- Job: closes a clamping beam from above and gives it depth against bending.
- Datum: x from the column's front, y from the weld line, z from the beam's underside.
- It is welded to a sole plate, 28 mm thick and 265 mm wide, from y 85 to 350, x -490 to 1,995. End plates are cut to suit.
- Beam load: 17.5 N/mm upward from x 275 to 1,939 and at least 9.8 kN downward at x 2,140. The column holds it up to x -4, where the moment is up to about 11 kN m.
- Room: up to z 200.
- It carries, on the side away from the weld, a stop button box at x 1,750 (two M5, 88 mm apart, and a lead), an M20 cable gland at x 1,890, and a protective strip with five M5 screws from x 290 to 1,950.
- Indoors, painted surroundings. Yearly need: 15.

The sole alone would see about 320 MPa under 11 kN m. A ridge 162 mm high turns it into a closed section and brings the stress down to about 90 MPa, so 6 mm of S235 is enough.

One sheet with one fold makes both slopes, which leaves only the two long welds at the sole. The outer slope stands at 55°, the inner one at 40°, and they meet above y 252. The inside radius of 12 mm is twice the thickness, easy on the brake over a length of 2,485 mm.

All holes are laser-cut flat, and all but one are tapped. The strip's five M5 threads lie 45 mm down the outer slope at a pitch of 415 mm. Box and gland sit lower, 118 and 115 mm from the ridge, clear of the strip. A 16 mm hole lets the button's lead in behind its box.

CAD program (CadQuery, mm):

```python
"""Far roof."""

import math
import cadquery as cq

SKIM = 2  # milled off each seat of a weldment after welding


def sin(a):
    return math.sin(math.radians(a))


def cos(a):
    return math.cos(math.radians(a))


def row(first, pitch, count):
    return [first + pitch * k for k in range(count)]


BEAM_X = (-490, 1995)
SOLE_T = 30 - SKIM
RIDGE, ROOF_T, ROOF_R, OUTER_SLOPE, INNER_SLOPE = (252, 170), 6, 12, 55, 40
GUARD_SCREW_D = 45
GUARD_END = 40
LONG_RIDGE_GUARD = (250, 1990, 5)
HOSE_EXITS, HOSE_EXIT_D = (1030, 1890), 115
STOP_BOX_X, STOP_BOX_D, STOP_BOX_SCREW_X = 1750, 118, (-44, 44)  # the stop button at the loading end


def down_roof(outer, d, lift=0):
    """(v, z) at d down the outer or inner slope from the ridge, lifted off the roof."""
    way, slope = (1, OUTER_SLOPE) if outer else (-1, INNER_SLOPE)
    return RIDGE[0] + way * (d * cos(slope) + lift * sin(slope)), RIDGE[1] - d * sin(slope) + lift * cos(slope)


OUTER_LEG, INNER_LEG = [(RIDGE[1] - SOLE_T - ROOF_T * cos(a)) / sin(a) for a in (OUTER_SLOPE, INNER_SLOPE)]


def guard_screws():
    x0, x1, count = LONG_RIDGE_GUARD
    return row(x0 + GUARD_END, (x1 - x0 - 2 * GUARD_END) / (count - 1), count)


# The bent sheet, its inside corner set back by the bend
setback = ROOF_T * math.tan(math.radians((OUTER_SLOPE + INNER_SLOPE) / 2))
section = [
    down_roof(True, OUTER_LEG),
    RIDGE,
    down_roof(False, INNER_LEG),
    down_roof(False, INNER_LEG, -ROOF_T),
    down_roof(True, setback, -ROOF_T),
    down_roof(True, OUTER_LEG, -ROOF_T),
]
roof = (
    cq.Workplane("YZ", origin=(BEAM_X[0], 0, 0))
    .polyline(section)
    .close()
    .extrude(BEAM_X[1] - BEAM_X[0])
    .edges("|X and >>Z[-2]")
    .fillet(ROOF_R)
    .edges("|X and >Z")
    .fillet(ROOF_R + ROOF_T)
)

# On the outer slope: x along the roof, y down from the ridge
outer_slope = cq.Plane(origin=(0, *RIDGE), xDir=(1, 0, 0), normal=(0, sin(OUTER_SLOPE), cos(OUTER_SLOPE)))

result = (
    roof.copyWorkplane(cq.Workplane(outer_slope))
    .pushPoints([(x, GUARD_SCREW_D) for x in guard_screws()])
    .hole(5, 2 * ROOF_T)
    .pushPoints([(HOSE_EXITS[1], HOSE_EXIT_D)])
    .hole(20, 2 * ROOF_T)
    .pushPoints([(STOP_BOX_X, STOP_BOX_D)])
    .hole(16, 2 * ROOF_T)
    .pushPoints([(STOP_BOX_X + x, STOP_BOX_D) for x in STOP_BOX_SCREW_X])
    .hole(5, 2 * ROOF_T)
)
```
